In a robot's wrist joint, this part takes the gear's slow output and passes it to the next link. z = 0 is the face that seats in that link; z points to the gear.

- Next link: bore 60 H7, from z 0 to 12, with a floor that is open 47 mm across. Eight M3 × 8 screws come through its wall at z 7.7, rising 10° inward, in four rows of two, 14 mm apart, at 67.5° and every 90° on. A 3 mm dowel at 11.25° clocks it, 26.8 mm from the axis.
- Gear: a ring 50 mm across, with its face at z 12, drilled for eight M3 on a 44 mm circle, from 22.5° on. The threads lie behind it, from z 20. An O-ring, 38 mm in mean diameter, seals on the face.
- Motor shaft's bearing: 24 mm outside, 5 mm wide, from z 6.5.
- A cable tube is pressed in on the axis: 10.02 mm in diameter over 8.5 mm, then a 10.5 mm shoulder at z 5.5.
- Torque up to 28 N m, bending up to 35 N m.
- 1,500 a year.

Everything here shares one axis, and the gear, the bearing and the next link must run true to each other. So it is a turned part, made from 7075-T6 bar because short M3 threads carry the whole link.

The rim is 59.99 mm across and 15 mm long. At the gear side a 50 mm recess, 3 mm deep, centres the gear's ring, and its flat floor closes the O-ring. Behind it lies the 24 mm bearing seat. A small hub reaches 3 mm past the seating face, which gives the tube its 8.5 mm of grip.

The gear's screws enter from the link's side. Their heads sink 5 mm, which leaves 7 mm of metal under them. The slanted threads fall between these holes.

Eight slanted screws at 2.5 kN press the faces together with 8 × 2.5 × sin 10° = 3.47 kN. They meet in a ring from 47 to 59 mm across, whose outer edge stays shut up to 3.47 × (29.5² + 23.5²) / (4 × 29.5) = 42 N m of bending, above the 35 asked.

The model, in CadQuery:

```python
"""Small output flange. The brief's z = 0 lies at z = -56 here; z points to the gear in both."""

from math import sqrt
import cadquery as cq

PITCH = 0.5
LEAD = 0.5  # lead-in chamfer
SNUG = 0.005  # the rim's radius under that of the next link's bore
BAND_WIDTH = 10
BAND_WALL = 1.5
SOCKET_DEPTH = 2
RADIAL_Z, RADIAL_SLANT = 4.6, 10  # the coupling's screws climb toward the joint, so that they draw the flange onto the socket's floor
ROWS, ROW_PITCH, HEAD_SUNK = 4, 14, 0.3  # they stand side by side in rows, each drilled and driven from one direction
DOWEL_D = 3
DOWEL_SUNK = 5
DOWEL_ANGLE = 360 / 32

out = 44  # to the output end
port_r = 38
screw = 3  # thread of gear and coupling
count = 8  # screws of output flange and coupling
flange_screw, coupling_screw = 20, 8  # screw lengths
spigot_r = 30
dowel_r = 26.8
spline_r = 25
spline_circle = 22
spline_h = 8
bearing_r, bearing_width = 12, 5
tube_seat_r = 5
tube_r = 5.25
clearance = 3.4
head_d = 1.5 * screw + 1

coupling = -out - BAND_WIDTH
flange_face = coupling - SOCKET_DEPTH
front_bearing = -out - 0.5 - bearing_width
race = -out + spline_h
tube_foot = front_bearing - 1
tube_start = tube_foot - 8.5
lip_r = port_r - BAND_WALL
rim_r, top, relief_r = spigot_r - SNUG, 3 - out, bearing_r - 1.8
flange_screw_seat = race + 1.5 * screw + 0.5 - flange_screw


def coupling_places(lift=0):
    """The seats of a coupling's screws, or places so far out along their axes. The threads fall between the output flange's own screws."""
    in_row = count // ROWS
    across = [ROW_PITCH * (k - (in_row - 1) / 2) for k in range(in_row)]
    seat = cq.Location((0, 0, lift - screw - HEAD_SUNK))
    places = []
    for k in range(ROWS):
        row = cq.Location((0, 0, coupling), (0, 0, 1), 45 + 180 / count + 360 * k / ROWS)
        for y in across:
            x = sqrt(lip_r ** 2 - (abs(y) + head_d / 2) ** 2)
            places.append(row * cq.Location((x, y, RADIAL_Z), (0, 1, 0), 90 + RADIAL_SLANT) * seat)
    return places


def hole_tool(d, core, depth, more):
    """A tapped or reamed hole is drilled deeper than it is finished, and ends in the drill's point."""
    return (
        cq.Workplane("XZ")
        .polyline([
            (0, 0), (d / 2, 0), (d / 2, -depth), (core / 2, -depth),
            (core / 2, -depth - more), (0, -depth - more - 0.3 * core),
        ])
        .close()
        .revolve(360, (0, 0), (0, 1))
        .val()
    )


# turned body
part = (
    cq.Workplane("XZ")
    .polyline([
        (tube_seat_r, tube_start),
        (tube_r + 3 - LEAD, tube_start), (tube_r + 3, tube_start + LEAD),
        (tube_r + 3, flange_face),
        (rim_r - LEAD, flange_face), (rim_r, flange_face + LEAD),
        (rim_r, top - LEAD), (rim_r - LEAD, top),
        (spline_r + LEAD, top), (spline_r, top - LEAD),
        (spline_r, -out),
        (bearing_r + LEAD, -out), (bearing_r, -out - LEAD),
        (bearing_r, front_bearing),
        (relief_r, front_bearing), (relief_r, tube_foot),
        (tube_seat_r, tube_foot),
    ])
    .close()
    .revolve(360, (0, 0), (0, 1))
)

# counterbored screw holes, from the flange's face
mouths = cq.Workplane(cq.Plane((0, 0, flange_face), (1, 0, 0), (0, 0, -1)))
part = (
    part.copyWorkplane(mouths)
    .polarArray(spline_circle, 180 / count, 360, count)
    .cboreHole(clearance, head_d + 0.5, flange_screw_seat - flange_face)
)

# slanted threads for the coupling
start = screw / 2 - 0.2
thread = hole_tool(screw, screw - PITCH, coupling_screw + 1.6 * PITCH - start, 2 * PITCH)
for place in coupling_places(-start):
    part = part.cut(cq.Workplane(obj=thread.moved(place)))

# dowel seat
dowel_d = DOWEL_D - 0.02
dowel_place = cq.Location((0, 0, 0), (0, 0, 1), DOWEL_ANGLE) * cq.Location((dowel_r, 0, flange_face), (1, 0, 0), 180)
dowel_seat = hole_tool(dowel_d, dowel_d - 0.2, DOWEL_SUNK, 1)
part = part.cut(cq.Workplane(obj=dowel_seat.moved(dowel_place)))

result = part
```
